Inside a robot wrist, the tool flange hangs from its bearing's inner ring. Design the piece that holds the two together. Heights are from the flange's upper face.

- Flange: 40 mm across, six M2 threads on a 34.6 circle, first at 15°, 4.6 deep.
- Bearing inner ring: bore 40, about 43.5 outside, resting on a collar of the flange and standing 0.2 above the face. The outer ring must stay free.
- A thin flexing cup, 27.8 across, rises through the middle and needs at least 0.5 mm all round.
- Fixed wrist parts: wall 46.6 across, ceiling at 4.7. Screw heads 2 mm high must also fit below it.
- Load: 2.7 kg hanging, plus 4 N m tilting.
- Food-grade grease, possible moisture.
- Volume: 100 a year.

Hanging weight and tilt together pull on the six screws with about 2 × 4 / (6 × 0.0173) + 4 = 81 N at the worst one. The piece must carry that from the screws out to the bearing without bending much.

A flat ring does it. It is 43.6 mm outside, which covers the inner ring but not the outer one, and 29.4 mm inside, which leaves 0.8 mm round the flexing cup. Since the bearing stands 0.2 mm proud, the ring presses on it and not on the flange.

The screws pull inside the bearing's ring, so they dish the piece, and its cross-section resists: 1.9 mm thick and 7.1 mm wide, or 4.7 mm at a hole. With 81 N at all six screws and a 3.6 mm lever, the moment in it is 6 × 81 × 3.6 / 2π = 278 N mm, which gives 98 MPa. Tightening bends it more: 300 N a screw would give about 365 MPa, and 304 yields at about 205. So the screws need a set torque of 0.06 N m, with thread-locking compound. That is about 150 N each, which gives 182 MPa and still exceeds the 81 N. With the 2 mm heads on top, 0.6 mm remains to the ceiling.

Stainless 304 sheet resists moisture uncoated. The outline is laser cut, and the six 2.4 mm holes are drilled in a jig, so that they meet the threads.

CAD program (build123d, mm):

```python
"""Clamp ring. Presses the inner ring of the flange's bearing onto the flange's collar.
z = 0 is its underside, which lies 0.2 above the flange's upper face"""

import math
from types import SimpleNamespace as Sizes
from build123d import *

def polar(r, angle):
    return r * math.cos(math.radians(angle)), r * math.sin(math.radians(angle))


def circle(d, count, start=0):
    """Evenly spaced points on a bolt circle."""
    return [polar(d / 2, start + k * 360 / count) for k in range(count)]


CLEAR = {2: 2.4, 2.5: 2.9, 3: 3.4, 4: 4.5, 5: 5.5, 6: 6.6, 8: 9}  # clearance holes
CUP11 = Sizes(od=40, width=5, pcd=35, m=2.5, low=-17.2, teeth=28, boss=17.5, boss_t=3, bore=7, boss_pcd=12.5, boss_m=2,
              hub=12.5, top=8.6, shaft=5, set_m=2, ratio=50)
CLAMP_D, CLAMP_T, CLAMP_SCREWS = 43.6, 1.9, circle(34.6, 6, 15)  # the ring that clamps the flange's bearing
ORIGIN = [(0, 0)]


def level(z):
    return Pos(0, 0, z)


def spots(frame, points=ORIGIN):
    return [frame * Pos(*p) for p in points]


def rod(d, z0, z1, at=Location()):
    return at * Solid.make_cylinder(d / 2, abs(z1 - z0), Plane.XY.offset(min(z0, z1)))


def drill(at, points, d, depth):
    add([rod(d, -depth, 0, p) for p in spots(at, points)], mode=Mode.SUBTRACT)


def make_flat_ring(inner, outer, thick):
    with BuildPart() as ring:
        with BuildSketch():
            Circle(outer / 2)
            Circle(inner / 2, mode=Mode.SUBTRACT)
        extrude(amount=thick)
    return ring.part


with BuildPart() as ring:
    add(make_flat_ring(CUP11.teeth + 1.4, CLAMP_D, CLAMP_T))
    drill(level(CLAMP_T), CLAMP_SCREWS, CLEAR[2], CLAMP_T)

result = ring.part
```
